This hub joins a hollow rubber tyre to the drive shaft of a school robot, carries up to 13 N and 0.078 N m, and must pull off by hand. From the tyre's mid-plane, the tyre has beads of 47.8 mm bore between 9.3 and 11.7 on each side, lips of 49.4 mm bore from there to 12.8, and a tread whose soft inside is 61 mm across; the shaft, 5.4 mm with flats 3.7 apart, is 8 mm long and starts 17.8 inboard, where the gearbox's bearing lies 0.5 further in. Screw heads on the gearbox come to 13.7 inboard near the rim, and 10,000 hubs are needed a year.

Spokes, bead seats and shaft seat come in one ABS moulding, with two slides for the outside of the rim.

The seats are 48.8 mm across and the lips 50.4, so the tyre is stretched 1 mm and grips. A hollow tread would sag under the wheel's load, so two ribs round the rim, 2 mm either side of the middle, reach 61.3 mm across and just stretch it. The rim ends 12.8 mm inboard, 0.9 from the screw heads.

The face lies near the outer side, with five spokes 1.8 mm thick. A rib 6.8 mm high behind each one stiffens it. The boss reaches back from the dished centre to the start of the shaft, so it uses nearly all 8 mm of the flats.

The bore needs draft to leave its core, which would grip only at the bottom. Four small crush ribs without draft therefore stand 0.05 mm into the shaft's flats along nearly the whole length. I expect about 45 N to pull the wheel off; that needs a test.

The model, in CadQuery:

```python
"""Wheel hub."""

import math
import cadquery as cq

TYRE_D = 66
TRACK = 149
TYRE_WALL = 2.5
RIM_D, RIM_BORE, RIM_HALF = 50.4, 46.2, 12.8
SEAT_D, RIDGE_D, BEAD_FROM, BEAD_TO = 48.8, 51.6, 9.3, 11.7
CROWN_RIB_Z, CROWN_RIB_T, CROWN_STRETCH = 2, 1.3, 0.15  # two ribs round the rim carry the tread, which gives 0.25 under 6.5 N
SPOKES, SPOKE_Z, SPOKE_T, SPOKE_ROOT, SPOKE_TIP = 5, 11.8, 1.8, 13, 6
WINDOW_R, WINDOW_CORNER, STEP_R, STEP_DEEP = 20.7, 2.5, 22.4, 0.7
DISH_D, DISH_DEEP, BOSS_D, RIB_T, RIB_H = 15, 3, 8.4, 1.2, 7
CRUSH_H, CRUSH_R, CRUSH_Y = 0.05, 0.4, 1.2  # ribs in the bore grip the shaft's flats; the wheel goes on and off with about 45 N
BOX_W = 18.8
SHAFT_D = 5.4
SHAFT_FLATS = 3.7
SHAFT_OUT = 9
FLAT_L = 8
PRESS = 0.06
DRAFT, ROOT_R = 1, 0.4
GEARBOX_X = 46.3
SHAFT_HALF = BOX_W / 2 + SHAFT_OUT
BOSS_END = GEARBOX_X + SHAFT_HALF - FLAT_L - TRACK / 2


def lean(height, degrees=DRAFT):
    return height * math.tan(math.radians(degrees))


def turned(*points):
    """A half section (r, z) in the XZ plane, revolved about Z."""
    return cq.Workplane("XZ").polyline(points).close().revolve(360, (0, 0, 0), (0, 1, 0))


def cone(d, z0, z1, degrees=DRAFT / 2):
    """A boss or cored hole: d across at z0, narrowing toward z1."""
    return turned((0, z0), (d / 2, z0), (d / 2 - lean(abs(z1 - z0), degrees), z1), (0, z1))


def two_flats(plane, d, across):
    """The outline of a round with two flats, drawn on that workplane."""
    x, y = across / 2, math.sqrt(d**2 - across**2) / 2
    return (
        plane.moveTo(x, -y)
        .lineTo(x, y)
        .threePointArc((0, d / 2), (-x, y))
        .lineTo(-x, -y)
        .threePointArc((0, -d / 2), (x, -y))
        .close()
    )


def hub_windows(r, z, height):
    """The five openings between the spokes, out to that radius."""
    plane = cq.Workplane("XY", origin=(0, 0, z))
    windows = plane.circle(r).extrude(height)
    spoke = (
        plane.polyline([(0, -SPOKE_ROOT / 2), (RIM_BORE / 2, -SPOKE_TIP / 2), (RIM_BORE / 2, SPOKE_TIP / 2), (0, SPOKE_ROOT / 2)])
        .close()
        .extrude(height)
    )
    for i in range(SPOKES):
        windows = windows.cut(spoke.rotate((0, 0, 0), (0, 0, 1), i * 360 / SPOKES))
    return (
        windows.edges("|Z")
        .filter(lambda e: math.hypot(e.Center().x, e.Center().y) < WINDOW_R - 1)
        .fillet(WINDOW_CORNER)
    )


def spoke_rib():
    """Stands behind the spoke on +X, from the boss to the rim."""
    under, dish = SPOKE_Z - SPOKE_T, SPOKE_Z - DISH_DEEP
    top, half, tip = under + 0.2, RIB_T / 2, RIB_T / 2 - lean(RIB_H)
    return (
        cq.Workplane("YZ")
        .workplane(offset=BOSS_D / 2 - 0.5)
        .polyline([(-half, top), (-tip, top - RIB_H), (tip, top - RIB_H), (half, top)])
        .close()
        .extrude((RIM_BORE - BOSS_D) / 2 + 0.9)
        .cut(turned((0, dish - 0.5), (DISH_D / 2, dish - 0.5), (DISH_D / 2, SPOKE_Z), (0, SPOKE_Z)))
    )


def hub_bore():
    """The room for the shaft: drafted, tight at its floor, with four crush ribs that have no draft."""
    mouth = cq.Workplane("XY", origin=(0, 0, BOSS_END))
    over = 2 * lean(FLAT_L, 0.6) - PRESS
    room = two_flats(mouth, SHAFT_D + over, SHAFT_FLATS + over).workplane(offset=FLAT_L)
    room = two_flats(room, SHAFT_D - PRESS, SHAFT_FLATS - PRESS).loft(ruled=True)
    crush_ribs = (
        mouth.rarray(SHAFT_FLATS + 2 * (CRUSH_R - CRUSH_H), 2 * CRUSH_Y, 2, 2)
        .circle(CRUSH_R)
        .extrude(FLAT_L)
    )
    return room.cut(crush_ribs)


def crown_ribs():
    """The two ribs that stand round the rim and reach the inside of the tread."""
    foot, tip = SEAT_D / 2 - 0.3, TYRE_D / 2 - TYRE_WALL + CROWN_STRETCH
    half = CROWN_RIB_T / 2
    root = half + lean(tip - foot)
    upper = (
        turned((foot, CROWN_RIB_Z - root), (tip, CROWN_RIB_Z - half), (tip, CROWN_RIB_Z + half), (foot, CROWN_RIB_Z + root))
        .edges(cq.selectors.RadiusNthSelector(-1))
        .fillet(0.3)
    )
    return upper.union(upper.mirror("XY"))


rib, shaft_seat, tread_ribs = spoke_rib(), hub_bore(), crown_ribs()
bore, seat, lip, ridge = RIM_BORE / 2, SEAT_D / 2, RIM_D / 2, RIDGE_D / 2
under, dish = SPOKE_Z - SPOKE_T, SPOKE_Z - DISH_DEEP
inner = bore - lean(RIM_HALF + under)
bead_seat = [(lip, RIM_HALF), (lip, BEAD_TO + 0.05), (seat, BEAD_TO), (seat, BEAD_FROM), (ridge, BEAD_FROM - 0.05), (ridge, BEAD_FROM - 1.1), (seat, BEAD_FROM - 1.2)]

# Rim with two bead seats, face, dished centre and boss
roots = [(inner, under), (BOSS_D / 2 + lean(dish - BOSS_END, DRAFT / 2), dish - SPOKE_T), (DISH_D / 2 - 1.5, dish)]
at_roots = [cq.selectors.NearestToPointSelector((r, z, 0)) for r, z in roots]
section = (
    cq.Sketch()
    .polygon([
        (0, dish), roots[2], (DISH_D / 2, SPOKE_Z), (bore, SPOKE_Z), (bore + 0.4, RIM_HALF),
        *bead_seat, *[(r, -z) for r, z in reversed(bead_seat)],
        (bore + 0.9, -RIM_HALF), (bore, -RIM_HALF + 0.9), roots[0], (DISH_D / 2 + 1.2, under), (DISH_D / 2 - 0.3, dish - SPOKE_T),
        roots[1], (BOSS_D / 2, BOSS_END), (0, BOSS_END), (0, dish),
    ])
    .vertices(at_roots[0] + at_roots[1] + at_roots[2])
    .fillet(2 * ROOT_R)
)
hub = cq.Workplane("XZ").placeSketch(section).revolve(360, (0, 0, 0), (0, 1, 0))
hub = hub.union(tread_ribs)
hub = hub.cut(hub_windows(WINDOW_R, under, SPOKE_T))
# Between the spokes the rim steps down to the windows
hub = hub.cut(hub_windows(STEP_R, SPOKE_Z - STEP_DEEP, STEP_DEEP))
for i in range(SPOKES):
    hub = hub.union(rib.rotate((0, 0, 0), (0, 0, 1), i * 360 / SPOKES))
# Ribbed press seat for the two-flat shaft, with a lead-in, cored on up to the dish
hub = hub.cut(shaft_seat)
lead_in = two_flats(cq.Workplane("XY", origin=(0, 0, BOSS_END)), SHAFT_D + 0.7, SHAFT_FLATS + 0.7).extrude(0.5, taper=45)
hub = hub.cut(lead_in)
hub = hub.cut(cone(SHAFT_FLATS - 0.3, BOSS_END + FLAT_L, dish - SPOKE_T))

result = hub
```
